A small underwater camera pans and tilts by two equal drives. In each, this part holds motor, spindle and slip ring on their centres. Datum: spindle axis; z = 0 on the underside of the drive's cap, and all else lies below it.

- Cap: M2 threads at (12.7, 3) and (12.7, -3). The flange of the spindle's bush, 18 across, lies under it from z = 0 to -1.
- The well round it: 33 x 19.2, corner radius 7, 12 deep; a deeper part runs on from x = -16.5 to 7.5.
- Motor: axis at x = -10, front at z = -11.5, 10 wide in x and 12 in y, boss 4 across, M1.6 threads at y = ±4.5.
- Spindle: gear of module 0.5, 14.7 across, from z = -6 to -1.5; plain foot, 7.96 across, ends at z = -12 and needs a bearing.
- Slip ring: 7.9 across, from z = -12.5 down, glued in.
- 0.45 N m at the spindle at most.
- The drive must come out with its cap as one unit. Dry. 300 a year.

Gear centres of 10 mm at module 0.5 forgive little, so motor and spindle should be located by one piece. I mill it from 6061 bar in two set-ups.

It is a 2.5 mm deck under the gears, hung from the cap by a single leg. The leg stands at x = 9.4 to 16.4, on the side away from the motor, and clears the spindle's gear by 2 mm, but the bush's flange by only 0.4 mm. Two M2 screws run up through it, with sunk heads, because only 0.5 mm is left above the well's floor. The outline follows the well with 0.1 mm of play.

One 8.02 mm bore goes through the deck and a 5 mm collar below it. Its upper part guides the spindle's foot and its lower part holds the slip ring, so the two are in line. The collar is only 9.6 mm wide in x, which leaves 0.2 mm to the motor. A 4.1 mm hole centres the motor by its boss, and two 1.8 mm holes take its screws.

The part in CadQuery (millimetres):

```python
"""Motor carrier. Hangs under the cap by its leg, and holds motor, spindle and slip ring on their centres."""

import cadquery as cq

CLEAR = {1.6: 1.8, 2: 2.2, 2.5: 2.7, 3: 3.4, 4: 4.5, 5: 5.5, 6: 6.6}
SPUR_MODULE = 0.5
SPUR_TEETH = (12, 28)
SPUR_CENTRES = SPUR_MODULE * sum(SPUR_TEETH) / 2
N20_BOSS = 4
N20_Z = -11.5
N20_SCREWS = [(0, -4.5), (0, 4.5)]
GEAR_WELL = (33, 19.2, 7)
CARRIER_T, CARRIER_LEG_X, CARRIER_SCREWS, CARRIER_HEADS, CARRIER_COLLAR, CARRIER_END = 2.5, 9.4, [(12.7, -3), (12.7, 3)], (4, 2.5), (9.6, 12, 3), -16.5
FOOT_D = 8


def panel(w, h, r, low, high):
    """A plate with rounded corners, from z = low to high."""
    return (
        cq.Workplane("XY", origin=(0, 0, low))
        .rect(w, h)
        .extrude(high - low)
        .edges("|Z")
        .fillet(r)
    )


def top(z):
    return cq.Workplane("XY", origin=(0, 0, z))


def under(z):
    """Looks down; its y runs against the piece's."""
    return cq.Workplane(cq.Plane(origin=(0, 0, z), xDir=(1, 0, 0), normal=(0, 0, -1)))


deck = N20_Z + CARRIER_T

carrier = (
    panel(GEAR_WELL[0] - 0.2, GEAR_WELL[1] - 0.2, GEAR_WELL[2] - 0.1, N20_Z, 0)
    .cut(top(deck).center(CARRIER_LEG_X - 20, 0).rect(40, 30).extrude(-deck))
    .union(panel(*CARRIER_COLLAR, CARRIER_END, N20_Z))
)

carrier = (
    carrier.copyWorkplane(top(deck))
    .pushPoints([(0, 0)])
    .hole(FOOT_D + 0.02, deck - CARRIER_END)
    .copyWorkplane(top(deck))
    .pushPoints([(-SPUR_CENTRES, 0)])
    .hole(N20_BOSS + 0.1, CARRIER_T)
    .copyWorkplane(top(deck))
    .pushPoints([(x - SPUR_CENTRES, y) for x, y in N20_SCREWS])
    .hole(CLEAR[1.6], CARRIER_T)
    .copyWorkplane(under(N20_Z))
    .pushPoints(CARRIER_SCREWS)
    .cboreHole(CLEAR[2], *CARRIER_HEADS, depth=-N20_Z)
)

result = carrier
```
